Chassis of a robotic mower. Datum: ground under the rear axle; x forward, y left, z up, mm.

- Lid: lands at z 124 on a 3 mm seal looping x −72 to 284, y ±100. Screws at x/y 42/±109.5, 125/±109.5, 204/±109.5, 267/±83.5, 293.5/0, −49/±106.5, −81.5/±35.
- Wheel drives: axis x 0, z 90; 36 mm motors, 44 mm spigots, flanges at y ±109, screws ±24/±22.
- Cutter: axis x 129; blades reach radius 90, z 25 to 50. Height unit through a 98 mm hole; four screws at 45°, radius 57, z 88.
- Caster: x 270, two 8 × 10 bushes, z 84 to 104.
- Battery: 72 × 152 × 27, centred x −20, from z 31, loaded from below.
- Main board: 102 × 160, z 112.
- Front board: z 96, screws 216/±38. Lift sensor board: z 123.5, screws 270/±15.
- Battery hatch: its gasket meets the bay at z 27; screws −48/±85, 8/±85.
- Floor holes: battery socket, keyed 14 mm, −48/43; charging socket, keyed 12 mm, 250/48; vent, 10 mm, 245/−33.
- Dial: in the lid, on the cutter's axis; its key enters the height unit over the last 8 mm as the lid comes down.

Loads: 7.6 kg, 4.5 N m per wheel. Keep feet off the blades and let clippings out. IPX4. 20,000 a year.

One moulding can hold every axis true to the others, and 20,000 a year pays for its tool. Glass-filled polypropylene is stiff, cheap and takes up almost no water. The main walls are 4 mm.

The floor steps with what lies under it: underside at z 60 over the battery, z 84 over the cutter. The seal lies in a groove 2.3 deep, which squeezes the 3 mm cord by 23 percent. All lid screws stay outside it, so their holes can't leak inward.

Each motor sits in a ribbed socket on the flank, formed by a slide, with a seat for an O-ring at its mouth. Round the blades runs a guard of radius 94, down to z 22, below the lowest blade. It is open ahead; at the back is a comb of 8 mm slots for the clippings. They can't fly clear there: the battery bay stands 8 mm behind the slots, and its hatch 6 mm, so clippings only drop down that gap, and wet grass may pack it. Try this in wet grass before the tool is cut. A second wall at y ±118 keeps feet off the guard at the sides. The battery bay hangs under the floor, so the pack changes with the lid shut.

The part in CadQuery (millimetres):

```python
"""Tub."""

import math
import cadquery as cq

AXLE_Z = 90
DIAL_X = 129  # dial, height unit and blade disc share this axis
DRAFT = 1.0
LEAST_DRAFT = 0.6
TUB_REAR, TUB_FRONT, TUB_HALF, TUB_REAR_R, TUB_FRONT_R = -72, 284, 100, 40, 80  # centre line of the seal
TUB_WALL = 4
SEAL_Z = 124
SEAL_GROOVE = 2.3
RIM_HEIGHT = 4.5
FENCE_HEIGHT, FENCE_END, PILOT_HEIGHT = 8, 225, 10
LOW_FLOOR, HIGH_FLOOR, STEP_X = 60, 84, 34  # undersides
FLOOR_TOP = HIGH_FLOOR + TUB_WALL
WELL_R, WELL_WALL_R = 49, 66
GUARD_R, GUARD_FRONT, GUARD_BACK, GUARD_HALF, GUARD_WALL = 94, 189, 33, 65, 2.6
COMB_PITCH, COMB_GAP, COMB_TOP = 20, 8, 45
FLANK_X, FLANK_Y, FLANK_RIBS = (52, 194), 118, [62, 105, 145, 184]
BAY_X, BAY_LENGTH, BAY_WIDTH = -20, 76, 156  # battery bay
HATCH_Z, HATCH_RIBS = 25, 6  # inner face of its hatch
BAY_Z, PACK_Z = HATCH_Z + 2, HATCH_Z + HATCH_RIBS
BATTERY = (72, 152, 27)
BATTERY_LEAD = (-48, 43)
SOCKET_KEY = 3
PORT_SOCKET = (250, 48)
PORT_THREAD = 12
VENT = (245, -33)
CLIP_X, CLIP_Y = [75, 185], 84
PILOT_35, CLEAR_35 = 2.8, 4
PILOT_29 = 2.3


def both(points):
    """Places on the left, and their twins on the right."""
    return [(p[0], side * p[1], *p[2:]) for p in points for side in ((1, -1) if p[1] else (1,))]


LID_SCREWS = both([(42, 109.5), (125, 109.5), (204, 109.5), (267, 83.5), (293.5, 0)])
PILOT_SCREWS = LID_SCREWS[2:4]  # abreast of the dial; their bosses locate the lid
TAIL_SCREWS = both([(-49, 106.5), (-81.5, 35)])
HATCH_SCREWS = both([(BAY_X + x, BAY_WIDTH / 2 + 7) for x in (-28, 28)])
MAIN_X = -1
MAIN_Z = 112
MAIN_HOLES = both([(-45, 74), (45, 74), (-45, 0), (45, 0)])
FRONT_X = 216
FRONT_Z = 96
FRONT_HOLES = both([(0, 38)])
HALL_HOLES = both([(0, 15)])
LIFT_HALL_Z = 123.5
PLATE_Y, PLATE, SPIGOT_D = 102, 2, 44
FLANGE_Z = 7
FLANGE_SIZE = (62, 57)
FLANGE_HOLES = [(x, y) for x in (-24, 24) for y in (-22, 22)]
GEAR_D = 36
CUT_LOW = 25
GUARD_Z = CUT_LOW - 3  # the guards end under the blades at every height
DRUM_SCREW_R = 57
CASTER_X = 270
TOWER_TOP, TOWER_D, TOWER_SEAT = 104, 15.4, 6


def slope(height, draft=DRAFT):
    return abs(height) * math.tan(math.radians(draft))


def polar(r, angle, x=0.0):
    return (x + r * math.cos(math.radians(angle)), r * math.sin(math.radians(angle)))


def circle_of(r, count, start=0.0, x=0.0):
    return [polar(r, start + 360 * k / count, x) for k in range(count)]


def copies(shape, places):
    """The shape at each of the places, which are points or locations."""
    return cq.Workplane("XY").pushPoints(places).eachpoint(lambda loc: shape.moved(loc))


def posts(places, d, z0, z1, draft=DRAFT):
    """Round posts or holes, d across at z0, that widen by the draft toward z1."""
    height, start, way = abs(z1 - z0), cq.Vector(0, 0, z0), cq.Vector(0, 0, z1 - z0)
    if draft:
        post = cq.Solid.makeCone(d / 2, d / 2 + slope(height, draft), height, start, way)
    else:
        post = cq.Solid.makeCylinder(d / 2, height, start, way)
    return copies(post, places)


def drafted(outline, z0, z1, draft=DRAFT):
    """An outline at z0, widening by the draft toward z1 (narrowing, if the draft is negative).

    The outline is a function of how far it is to grow; it is drawn at the wide end.
    """
    grow = 0
    if draft > 0:
        grow, z0, z1 = slope(z1 - z0, draft), z1, z0
    return cq.Workplane("XY").placeSketch(outline(grow)).extrude(z1 - z0, taper=abs(draft)).translate((0, 0, z0))


def blocks(places, length, width, z0, z1, draft=DRAFT, r=0.0):
    """Drafted blocks, length by width at z0."""

    def outline(grow):
        sketch = cq.Sketch().rect(length + 2 * grow, width + 2 * grow)
        return sketch.vertices().fillet(r + grow).reset() if r else sketch

    return copies(drafted(outline, z0, z1, draft).val(), places)


def spokes(angles, r0, r1, width, z0, z1, draft=DRAFT, x=0.0):
    places = [cq.Location((*polar((r0 + r1) / 2, a, x), 0), (0, 0, 1), a) for a in angles]
    return blocks(places, r1 - r0, width, z0, z1, draft)


def tub_block(grow, z0, z1, draft=DRAFT):
    """A drafted block with the outline of the seal, grown at z0."""

    def outline(more):
        g = grow + more
        return (
            cq.Sketch()
            .rect(TUB_FRONT - TUB_REAR + 2 * g, 2 * (TUB_HALF + g))
            .vertices("<X")
            .fillet(TUB_REAR_R + g)
            .reset()
            .vertices(">X")
            .fillet(TUB_FRONT_R + g)
            .reset()
        )

    return drafted(outline, z0, z1, draft).translate(((TUB_REAR + TUB_FRONT) / 2, 0, 0))


DRUM_SCREWS = circle_of(DRUM_SCREW_R, 4, 45)
DRIVES = [cq.Location(cq.Plane((0, side * PLATE_Y, AXLE_Z), (-side, 0, 0), (0, side, 0))) for side in (-1, 1)]  # right, left


def tub_body(wall):
    """The tub's outside, or what lies a wall inside it."""
    step = (
        cq.Workplane("XZ")
        .polyline([(STEP_X - wall - 0.5, 50), (STEP_X - wall + 0.5, HIGH_FLOOR + wall), (300, HIGH_FLOOR + wall), (300, 50)])
        .close()
        .extrude(120, both=True)
        .edges("|Y")
        .edges(">Z")
        .edges("<X")
        .fillet(2 + wall)
    )
    return tub_block(-0.5 - wall, SEAL_Z, LOW_FLOOR + wall, -DRAFT).cut(step)


def motor_socket():
    """The ribbed socket on the tub's flank, along the axle."""
    wall = TUB_HALF - PLATE_Y - 2.5
    return (
        posts([(0, 0)], SPIGOT_D + 7, FLANGE_Z, wall)
        .union(posts(FLANGE_HOLES, 8.5, FLANGE_Z, wall))
        .union(spokes([math.degrees(math.atan2(y, x)) for x, y in FLANGE_HOLES], 20, 31, 2.6, FLANGE_Z, wall))
        .union(blocks([(0, 0)], FLANGE_SIZE[0], 2.6, FLANGE_Z, wall))
    )


def socket_bores():
    return (
        cq.Workplane("XZ")
        .polyline([(0, -15), (GEAR_D / 2 + 0.4, -15), (GEAR_D / 2 + 0.6, -PLATE), (SPIGOT_D / 2 + 0.1, -PLATE), (SPIGOT_D / 2 + 0.2, FLANGE_Z - 2.8),
                   (SPIGOT_D / 2 + 1.6, FLANGE_Z - 2.8), (SPIGOT_D / 2 + 1.6, FLANGE_Z - 0.4), (SPIGOT_D / 2 + 2, FLANGE_Z), (0, FLANGE_Z)])  # O-ring 44 x 2
        .close()
        .revolve(360, (0, 0, 0), (0, 1, 0))
        .union(posts(FLANGE_HOLES, PILOT_35, FLANGE_Z - 10.5, FLANGE_Z, 0))
    )


MAIN_POSTS = [(MAIN_X + x, y) for x, y in MAIN_HOLES]
FRONT_POSTS = [(FRONT_X + x, y) for x, y in FRONT_HOLES]
LIFT_POSTS = [(CASTER_X + x, y) for x, y in HALL_HOLES]
DRUM_POSTS = [(DIAL_X + x, y) for x, y in DRUM_SCREWS]


def guard_body(wall):
    """The room that the cutter runs in; with a wall, the guard's outside. It is round, and square toward the battery."""
    back, top = GUARD_BACK - wall, HIGH_FLOOR + 1
    ends = (GUARD_Z, top) if wall else (top, GUARD_Z)
    return posts([(DIAL_X, 0)], 2 * (GUARD_R + wall), *ends, LEAST_DRAFT).union(
        blocks([((back + DIAL_X) / 2, 0)], DIAL_X - back, 2 * (GUARD_HALF + wall), *ends, LEAST_DRAFT, r=5 + wall)
    )


def blade_guard():
    """Shut at the sides and the back, where a comb lets the clippings out; open ahead, for the grass."""
    top = HIGH_FLOOR + 1
    return (
        guard_body(GUARD_WALL + slope(top - GUARD_Z, LEAST_DRAFT))
        .cut(guard_body(0))
        .intersect(blocks([(GUARD_FRONT - 100, 0)], 200, 220, GUARD_Z, top, 15))
        .cut(blocks([(GUARD_BACK, COMB_PITCH * (k - 2.5)) for k in range(6)], 12, COMB_GAP, COMB_TOP, GUARD_Z, 2))
    )


def lid_guides():
    """A fence inside the seal, which leads the lid down and keeps its leads off the seal, and two collars that take its bosses before the dial's key is home."""
    top = SEAL_Z + PILOT_HEIGHT
    return (
        tub_block(-2, SEAL_Z, SEAL_Z + FENCE_HEIGHT, -3)
        .cut(tub_block(-4.3, SEAL_Z, SEAL_Z + FENCE_HEIGHT))
        .cut(blocks([(FENCE_END + 50, 0)], 100, 220, SEAL_Z, SEAL_Z + FENCE_HEIGHT, 30))
        .union(posts(PILOT_SCREWS, 13.6, top, SEAL_Z - 1))
        .cut(posts(PILOT_SCREWS, 9.4, SEAL_Z, top))
        .cut(posts(PILOT_SCREWS, 9.4, top - 2.5, top, 30))
    )


def keyed(place, d, z0, z1, play=0.0):
    """A socket's round body with its key."""
    key = cq.Workplane("XY", origin=(*place, z0)).box(
        d / 2 + 1 + play, SOCKET_KEY + 2 * play, z1 - z0, centered=(False, True, False)
    )
    return cq.Workplane("XY", origin=(*place, z0)).circle(d / 2 + play).extrude(z1 - z0).union(key)


rim = SEAL_Z - RIM_HEIGHT
tub = (
    tub_body(0)
    .union(tub_block(4, SEAL_Z, rim, -DRAFT))
    .union(posts(LID_SCREWS + TAIL_SCREWS, 13, SEAL_Z, rim, -DRAFT))
    .union(copies(motor_socket().val(), DRIVES))
    .union(blade_guard())
    .cut(tub_body(TUB_WALL))
)

# for the 3 mm seal
groove = tub_block(1.9, SEAL_Z - SEAL_GROOVE, SEAL_Z, 0).cut(tub_block(-1.9, SEAL_Z - SEAL_GROOVE, SEAL_Z, 0))
tub = tub.cut(groove)

bay = (
    blocks([(BAY_X, 0)], BAY_LENGTH + 7, BAY_WIDTH + 7, BAY_Z, LOW_FLOOR + 1, r=7)
    .union(posts(HATCH_SCREWS, 8, BAY_Z, LOW_FLOOR + 1))
    .cut(blocks([(BAY_X, 0)], BAY_LENGTH + 1, BAY_WIDTH + 1, BAY_Z, LOW_FLOOR + 1, -DRAFT, r=4))
    # ribs that locate the pack
    .union(blocks(both([(BAY_X + side * (BATTERY[0] / 2 + 2.2), 30) for side in (1, -1)]), 3.6, 2, PACK_Z + 4, LOW_FLOOR + 1, LEAST_DRAFT))
    .union(blocks(both([(BAY_X + x, BATTERY[1] / 2 + 2.2) for x in (-16, 16)]), 2, 3.6, PACK_Z + 4, LOW_FLOOR + 1, LEAST_DRAFT))
)
tub = tub.union(bay)

flank = sum(FLANK_X) / 2, FLANK_X[1] - FLANK_X[0]  # second wall on each flank, which keeps feet off the guard
tub = (
    tub.union(blocks(both([(flank[0], FLANK_Y)]), flank[1], 2.4, GUARD_Z, SEAL_Z, LEAST_DRAFT))
    .union(blocks(both([(flank[0], (TUB_HALF + 3 + FLANK_Y) / 2)]), flank[1], FLANK_Y - TUB_HALF - 3, rim, SEAL_Z, LEAST_DRAFT))
    .union(blocks(both([(x, (TUB_HALF - 3.5 + FLANK_Y) / 2) for x in FLANK_RIBS]), 2.2, FLANK_Y - TUB_HALF + 3.5, HIGH_FLOOR + 2, rim + 1, LEAST_DRAFT))
    .union(lid_guides())
)

fittings = (
    posts([(DIAL_X, 0)], 2 * WELL_WALL_R + 2.6, MAIN_Z, HIGH_FLOOR + 2, LEAST_DRAFT)  # well round the height unit
    .cut(posts([(DIAL_X, 0)], 2 * WELL_WALL_R - 2.6, MAIN_Z, HIGH_FLOOR + 2, -LEAST_DRAFT))
    .union(posts([q for q in MAIN_POSTS if q[0] < STEP_X], 7.5, MAIN_Z, LOW_FLOOR + 2))
    .union(posts([q for q in MAIN_POSTS if q[0] > STEP_X], 7.5, MAIN_Z, HIGH_FLOOR + 2))
    .union(posts(FRONT_POSTS, 6.5, FRONT_Z, HIGH_FLOOR + 2))
    .union(posts(LIFT_POSTS, 7.5, LIFT_HALL_Z, HIGH_FLOOR + 2))
    .union(posts([(CASTER_X, 0)], TOWER_D, TOWER_TOP, HIGH_FLOOR + 2))
    .union(blocks([(CASTER_X + 8.5, 0)], 4, 4, TOWER_TOP - TOWER_SEAT, HIGH_FLOOR + 2))
    .union(posts(DRUM_POSTS, 8, HIGH_FLOOR - 11, HIGH_FLOOR + 2))
    .union(blocks(both([(-18.5, 30)]), 99, 2.4, AXLE_Z - 8, LOW_FLOOR + 2))  # cradles under the motors
    .union(blocks(both([(134, 72)]), 204, 2.4, FLOOR_TOP + 6, HIGH_FLOOR + 2))
    .union(blocks([(x, -CLIP_Y + y) for x in CLIP_X for y in (-5.5, 5.5)], 10, 2, FLOOR_TOP + 12, HIGH_FLOOR + 2))  # cable clips
    .cut(cq.Workplane("XZ", origin=(0, 0, AXLE_Z)).circle(GEAR_D / 2 + 0.4).extrude(90, both=True))
)
tub = tub.union(fittings)

# flanged bushes 8 x 10; six ribs grip each by 0.08, which closes its bore to 7.99
bush_bore = posts([(CASTER_X, 0)], 10.2, HIGH_FLOOR, TOWER_TOP, 0).cut(
    spokes(range(0, 360, 60), 4.96, 6, 1, HIGH_FLOOR, TOWER_TOP, 0, CASTER_X)
)

tub = (
    tub.cut(copies(socket_bores().val(), DRIVES))
    .cut(posts(LID_SCREWS + TAIL_SCREWS, CLEAR_35, rim - 1, SEAL_Z, 0))
    .cut(posts([(DIAL_X, 0)], 2 * WELL_R, HIGH_FLOOR + TUB_WALL / 2, HIGH_FLOOR - 1, 2))
    .cut(posts([(DIAL_X, 0)], 2 * WELL_R, HIGH_FLOOR + TUB_WALL / 2, FLOOR_TOP + 1, 2))
    .cut(posts(DRUM_POSTS, PILOT_35, HIGH_FLOOR - 9, FLOOR_TOP, 0))
    .cut(posts(MAIN_POSTS, PILOT_29, MAIN_Z - 10, MAIN_Z, 0))
    .cut(posts(MAIN_POSTS, 4, MAIN_Z - 12, LOW_FLOOR))
    .cut(posts(FRONT_POSTS, PILOT_29, FRONT_Z - 9, FRONT_Z, 0))
    .cut(posts(LIFT_POSTS, PILOT_29, LIFT_HALL_Z - 10, LIFT_HALL_Z, 0))
    .cut(posts(LIFT_POSTS, 4, LIFT_HALL_Z - 12, HIGH_FLOOR))
    .cut(posts(HATCH_SCREWS, PILOT_35, BAY_Z, BAY_Z + 10.5, 0))
    .cut(posts(HATCH_SCREWS, 3.6, BAY_Z + 13, LOW_FLOOR + TUB_WALL + 1))
    .cut(bush_bore)
    .cut(keyed(BATTERY_LEAD, 14, LOW_FLOOR, LOW_FLOOR + TUB_WALL))
    .cut(keyed(PORT_SOCKET, PORT_THREAD, HIGH_FLOOR, FLOOR_TOP, 0.1))
    .cut(posts([VENT], 10, HIGH_FLOOR, FLOOR_TOP, 0))
)

result = tub
```
